Eight M8 screws clamp a robot's cast upper arm to its shoulder reducer. Their heads would sink into the aluminium, and the joint would then lose its grip. We need something between heads and casting that prevents this.

- Screws: eight on a 42 mm circle, equally spaced, heads 13 mm across and 8 high.
- Casting: flat machined face with 9 mm holes; yields at 165 MPa.
- Preload: about 20 kN a screw. The joint must hold 24 kN sideways by friction after a crash stop.
- Height: a cover's roof lies 11.5 mm above the casting's face.
- It should go on as one piece, since the screws are fitted with the arm held in place.
- 300 a year, under a closed cover.

Straight on the casting, each head would bear on the ring between 13 and 9 mm, only 69 mm². At 20 kN that is 290 MPa, far above the aluminium's 165.

One flat steel ring under all eight heads solves it. At 2 mm thick it spreads each head's load to a circle of about 17 mm, or 163 mm², which brings the pressure down to 123 MPa. Mild steel takes about 490 MPa of pressure under a bolt head, so it stands the 290. With the ring in place the heads end 10 mm up, 1.5 mm below the cover.

The outside is 60 mm and the bore 24 mm. That leaves 4.5 mm of metal on both sides of the 9 mm holes, and the ring reaches 2.5 mm past the heads. It is laser-cut from S235 and zinc plated. A flat profile with round holes needs no other machining, and it can go on either way up.

CAD program (CadQuery, mm):

```python
"""J2 pressure ring."""

import cadquery as cq

CLEAR = {3: 3.4, 4: 4.5, 5: 5.5, 6: 6.6, 8: 9, 10: 11}
J2_RING = (60, 24)
RING_SHEET = 2

size = J2_RING
count, m, circle, start = 8, 8, 42, 0

washer = (
    cq.Workplane("XY")
    .circle(size[0] / 2)
    .circle(size[1] / 2)
    .polarArray(circle / 2, start, 360, count)
    .circle(CLEAR[m] / 2)
    .extrude(RING_SHEET)
)

result = washer
```
